- The pivot on which a suitcase's twin wheel swivels.
- Datum: the underside of the corner housing, on the swivel axis.
- Above it: a 6.3 mm bore through a stack 7 mm thick, washers included, then an M6 lock nut, ISO 7040. The shell closes the space about 18 mm up.
- Below it: a nylon fork with a 10.3 mm bore, from 0.1 to 23 mm down, which must turn freely and not drop.
- Two wheels, 60 mm across, run 17 mm apart with their axle 33 mm down and 17 mm behind. They pass on both sides of the stem's lower end.
- The nut is tightened from above, before the wheels go on, while a spanner holds the stem from below.
- Worst knock: 50 N sideways at axle height.
- Indoor floors and wet pavements. 80 a year.

This is a shoulder bolt, so that the nut can be fully tight while the fork stays free. The 10 mm journal is 23.3 mm long against the fork's 22.9 mm, which leaves 0.4 mm of end play. Its shoulder pulls up on the lower washer.

It is turned from 13 mm hexagon bar in free-cutting steel and zinc plated. The bar's own flats make the 3.5 mm head, with no milling. Across its corners the head is 15 mm, so it passes between wheels 17 mm apart.

The M6 stud is 15.5 mm long: 7 mm for the stack and 8.5 mm for the lock nut. It ends about 2.5 mm below the shell. Its first 5 mm are plain, so washer and housing centre on a smooth diameter. A 50 N knock 33 mm below the shoulder is 1,650 N mm. If the 6 mm stud took it alone, the stress would be 1,650 / 21.2 = 78 MPa.

CAD program (CadQuery, mm):

```python
"""Spinner stem. z = 0 is the shoulder that is drawn up tight; the M6 stud is plain where washer and housing pilot it."""

import math

import cadquery as cq

PRINT_PLAY = 0.3
LEAD_IN = 0.3
HOUSING_Z = 63
SPINNER_BOSS_Z = 40
STEM_AF = 13
STEM_HEAD = 3.5
STEM_D = 10
STUD_D = 6
STUD_L = 15.5
STEM_JOURNAL = HOUSING_Z - SPINNER_BOSS_Z + PRINT_PLAY


def turned(outline):
    """A body of revolution about z from (radius, z) corners."""
    return cq.Workplane("XZ").polyline(outline).close().revolve(360, (0, 0, 0), (0, 1, 0))


r, stud = STEM_D / 2, STUD_D / 2
result = (
    cq.Workplane("XY")
    .workplane(offset=-STEM_JOURNAL)
    .polygon(6, STEM_AF / math.cos(math.pi / 6))
    .extrude(-STEM_HEAD)
    .union(
        turned(
            [
                (0, -STEM_JOURNAL),
                (r, -STEM_JOURNAL),
                (r, -LEAD_IN),
                (r - LEAD_IN, 0),
                (stud, 0),
                (stud, STUD_L - 0.7),
                (stud - 0.7, STUD_L),
                (0, STUD_L),
            ]
        )
    )
)
```
